The front half of a round floor robot's rim senses furniture: it slides back 4 mm, or 2 mm aside, when a 3 kg robot meets something at 0.3 m/s. Radii are from the robot's centre, heights from the floor, bearings from the nose. It rides on a ledge of radius 159, whose underside is at 25 and whose top is at 27. Strips under the ledge, top face at 24.7, join it by 2.2 mm screws at radius 162, bearings ±11, ±47.5 and ±86.5. At each of these screws the ledge is notched, 3 mm clear of the screw's axis through the whole travel. Two 6 mm springs press outward at ±17°, height 32.6, ending at radius 160.8. The shell behind has radius 157 from height 72.6 to 78. Ten sensors look out at height 50, bearings 0, ±8, ±19, ±38, ±52 and 82 right. Two dark windows, 1.9 thick and 37.5 to 63 high, lie flush outside: one from 6 ahead of centre on the left, round the nose, to 42 ahead on the right, one from 40 to 6 ahead on the right. 50,000 a year.

This is a long, thin, visible arc that takes knocks, so I mould it in ABS. The wall is 2.3 mm at its foot, 3.7 mm where the windows start and 3 mm at the top. That leaves 1.4 to 1.8 mm behind the 1.9 mm window seats, and the ten sensor openings are cut through it there. With a solid foot the wall would come to 5.4 mm at the rib, and ABS wants about 3.5 mm at most: it would sink and warp on a face that shows. So the foot is cored from below, out to radius 163 and up to height 35, which leaves 3.2 mm at the rib and 1.6 mm past its ends. Going no higher leaves 2.4 mm under the window seats, and some wall for the springs' ends to bear on. Webs 1.5 mm thick cross the core. They back the springs and run in over the tabs, whose roots are slotted to let the mould's steel through. The six screw bosses reach the core's roof, and their pilots are deep enough to leave no thick lump behind the rib. One weak spot is left: past the rib's ends, two webs a side are nearly as thick as the 1.6 mm wall, so faint sink marks may show there. Thinning those four to 0.9 mm would bring them near half the wall.

Inward tabs, 2 mm thick, ride 0.4 mm above the ledge. Six 5 mm bosses reach down past its edge to the strips, with pilots 9.5 mm deep, so the ledge is trapped between tabs and strips with 0.7 mm of play in all. Cheeks 7.2 mm apart keep each spring in place.

A rib at 31 to 37 mm height stands 1.6 mm proud round the front, so a flat obstacle meets it before it meets the windows. The inner face starts at radius 160.8 and leans outward to 161.2 at the shell's height, which leaves 0.2 mm to the shell after the full 4 mm. The window seats and openings face sideways, so three slides form them, and each opening is cut along its own slide's direction.

The part in build123d (millimetres):

```python
"""Bumper."""

import math
from build123d import *

SIDES = (1, -1)
DRAFT = 0.6
LEAST_DRAFT = 0.5
PILOT = 1.8
DECK = 27
TOP = 78
BUMPER_END = 6
BUMPER_IN = 160.8
BUMPER_FOOT = 24.7
RIB_R = 166.2
BAND_Z, BAND_SEAT_R, BAND_T, BAND_END, WINDOW_Y = (37.5, 63), 162.7, 1.9, -42.3, (-40, -6)
STRIP_IN = 156.5
STRIP_SCREW_R = 162
STRIP_SCREWS = (11, 47.5, 86.5)
STRIP_PILOT_Z = 34.2
BUMPER_ASIDE = (2, 3)
BUMPER_SPRING_AT = 17
BUMPER_SPRING_Z = 32.6
CORE_R, CORE_TOP = 163, 35  # the foot is cored from below, so far out and up
WEBS = (23, 28, 33, 38, 53, 57, 61, 89.5, 91.3)  # bearings of the webs that carry the tabs
EYES, DOCK_EYES, WALL_EYE = (-52, -38, -19, 0, 19, 38, 52), (-8, 8), -82  # bearings from the nose


def sin(a):
    return math.sin(math.radians(a))


def cos(a):
    return math.cos(math.radians(a))


def tan(a):
    return math.tan(math.radians(a))


def bearing(r, angle):
    """The point r from the centre, so many degrees to the left of the nose."""
    return r * sin(angle), -r * cos(angle)


STRIP_HOLES = [bearing(STRIP_SCREW_R, s * a) for s in SIDES for a in STRIP_SCREWS]


def poly(points, r=0):
    """A polygon, its corners rounded by r."""
    if not r:
        return Face(Wire.make_polygon(points))
    edges, ends = [], []
    for a, b, c in zip(points[-1:] + points[:-1], points, points[1:] + points[:1]):
        a, b, c = Vector(*a), Vector(*b), Vector(*c)
        u, v = (a - b).normalized(), (c - b).normalized()
        half = u.get_angle(v) / 2
        reach = r / tan(half)
        ends.append((b + u * reach, b + (u + v).normalized() * (r / sin(half) - r), b + v * reach))
    for (a, mid, b), (c, _, _) in zip(ends, ends[1:] + ends[:1]):
        edges += [Edge.make_three_point_arc(a, mid, b), *([Edge.make_line(b, c)] if (b - c).length > 1e-6 else [])]
    return Face(Wire(edges))


def grown(points, by):
    """The corners of an anticlockwise polygon whose sides have moved outward."""
    moved = []
    for a, b, c in zip(points[-1:] + points[:-1], points, points[1:] + points[:1]):
        u, v = ((Vector(*q) - Vector(*p)).normalized().cross(Vector(0, 0, 1)) for p, q in ((a, b), (b, c)))
        moved.append(tuple(Vector(*b) + (u + v) * (by / (1 + u.dot(v))))[:2])
    return moved


def rect(x0, x1, y0, y1, r=0):
    return poly([(x0, y0), (x1, y0), (x1, y1), (x0, y1)], r)


def pane(x, y, w, h, r=0):
    return rect(x - w / 2, x + w / 2, y - h / 2, y + h / 2, r)


def disc(x, y, d):
    return Face(Wire.make_circle(d / 2, Plane((x, y, 0))))


def prism(outline, z0, z1, lean=DRAFT):
    """An outline raised from z0 to z1, where it is smaller by the draft."""
    solid = Solid.extrude(outline.moved(Pos(0, 0, z0)), (0, 0, z1 - z0))
    sides = [f for f in solid.faces() if abs(f.normal_at().Z) < 0.5]
    return solid.draft(sides, Plane((0, 0, z0), z_dir=(0, 0, z1 - z0)), lean) if lean else solid


def slab(outline, z0, z1):
    return prism(outline, z0, z1, 0)


def box(x0, x1, y0, y1, z0, z1):
    return slab(rect(x0, x1, y0, y1), z0, z1)


def rib(x0, x1, y0, y1, z0, z1):
    return prism(rect(x0, x1, y0, y1), z0, z1)


def post(x, y, d, z0, z1, lean=DRAFT):
    return prism(disc(x, y, d), z0, z1, lean)


def pilot(x, y, d, mouth, end):
    """A cored hole for a thread-forming screw."""
    return post(x, y, d + 0.06, mouth, end)


def across(outline, x0, x1, lean=0):
    """An outline in y and z, drawn along x."""
    return prism(outline, x0, x1, lean).moved(Plane.YZ.location)


def along(outline, y0, y1, lean=0):
    """An outline in x and z, drawn along y."""
    return prism(outline, -y0, -y1, lean).moved(Plane.XZ.location)


def turned(profile, start=0, end=360):
    """A profile of (r, z) turned about z, between two bearings from the nose."""
    face = profile if isinstance(profile, Face) else poly(profile)
    return Solid.revolve(face.moved(Plane.XZ.location), end - start, Axis.Z).moved(Rot(0, 0, start - 90))


def lean_in(r, z0, z1):
    return r - abs(z1 - z0) * tan(LEAST_DRAFT)


def handed(solid, side):
    return solid if side > 0 else solid.mirror(Plane.YZ)


def both(*solids):
    return [handed(solid, s) for solid in solids for s in SIDES]


def placed(places, *solids):
    return [solid.moved(place) for place in places for solid in solids]


def join(*solids):
    add(list(solids))


def cut(*solids):
    add(list(solids), mode=Mode.SUBTRACT)


def keep(solid):
    add(solid, mode=Mode.INTERSECT)


def band_ring(inner, outer, z0, z1):
    lean = lambda r, z: lean_in(r, BAND_Z[0], z)
    return turned([(lean(inner, z0), z0), (lean(outer, z0), z0), (lean(outer, z1), z1), (lean(inner, z1), z1)], -100, 100)


def band_plan(by):
    return poly(grown([(-200, -200), (200, -200), (200, WINDOW_Y[1]), (0, WINDOW_Y[1]), (0, BAND_END), (-200, BAND_END)], by))


def window_cutter(by):
    return across(rect(WINDOW_Y[0] - by, WINDOW_Y[1] + by, BAND_Z[0] - by, BAND_Z[1] + by, 1.5), -200, -100)


def apertures(angles):
    """Openings behind the two windows, each along the slide that forms it."""
    ring = turned([(BUMPER_IN - 1, 40), (170, 40), (170, 60), (BUMPER_IN - 1, 60)], -100, 100)
    holes = []
    for a in angles:
        x, y = bearing(BAND_SEAT_R, a)
        holes.append(ring & (along(pane(x, 50, 13 * cos(a), 12, 2), -200, 0) if abs(a) < 45 else across(pane(y, 50, 13 * abs(sin(a)), 12, 2), 0, math.copysign(200, a))))
    return holes


low, out = DECK + 0.4, BAND_SEAT_R + BAND_T
top = lean_in(out, BAND_Z[0], TOP)
webs = [Rot(0, 0, s * a) for s in SIDES for a in WEBS]
spring_webs = [Rot(0, 0, s * BUMPER_SPRING_AT) * Pos(x, 0, 0) for s in SIDES for x in (-4.3, 0, 4.3)]
with BuildPart() as core:  # the room cored out of the foot, between the webs
    join(turned([(BUMPER_IN - 0.1, low), (CORE_R, low), (lean_in(CORE_R, low, CORE_TOP), CORE_TOP), (BUMPER_IN, CORE_TOP)], -101, 101))
    cut(*placed(webs + spring_webs, rib(-0.8, 0.8, -165, -159, CORE_TOP + 1, BUMPER_FOOT)))
with BuildPart() as bumper:
    join(turned([(163, BUMPER_FOOT), (165.3, BUMPER_FOOT), (165.4, 30.5), (out, 31), (out, BAND_Z[0]), (top, TOP - 2), (top - 0.5, TOP - 0.6), (top - 1.8, TOP),
                 (BUMPER_IN + 0.45, TOP), (BUMPER_IN, low), (163, low)], -100, 100))
    join(turned([(164, 30.8), (RIB_R - 0.6, 30.8), (RIB_R, 31.6), (RIB_R - 0.1, 34), (out - 0.1, 36.8), (164, 36.8)], -100, 100) & box(-200, 200, -200, -14, 0, TOP))
    # tabs that ride on the chassis's ledge, webs over them, and cheeks for the springs
    join(*both(*(turned(rect(r, 162, low, low + 2), a, b) for r, a, b in ((STRIP_IN, 14, 40), (STRIP_IN, 52, 62), (STRIP_IN - BUMPER_ASIDE[0], 89, 95)))))
    join(*placed(webs, rib(-0.7, 0.7, -162, -158, low + 1, CORE_TOP - 1)))
    join(*placed([Rot(0, 0, s * BUMPER_SPRING_AT) for s in SIDES], *both(rib(3.6, 5, -162, -STRIP_IN - 0.5, low + 1, BUMPER_SPRING_Z + 3))))
    cut(core.part)
    # bosses that reach the core's roof, drafted so that the steel round them draws downward
    join(*(post(x, y, 5, STRIP_PILOT_Z + 1.1, BUMPER_FOOT) for x, y in STRIP_HOLES))
    keep(prism(rect(-200, 200, -200, BUMPER_END), BUMPER_FOOT - 1, TOP + 1))
    cut(band_ring(BAND_SEAT_R, 168, BAND_Z[0] - 0.1, BAND_Z[1] + 0.1) & slab(band_plan(0.1), 0, TOP), band_ring(BAND_SEAT_R, 168, 30, 70) & window_cutter(0.1))
    cut(*apertures((*EYES, *DOCK_EYES, WALL_EYE)), *(pilot(x, y, PILOT, BUMPER_FOOT, STRIP_PILOT_Z) for x, y in STRIP_HOLES))

result = bumper.part
```
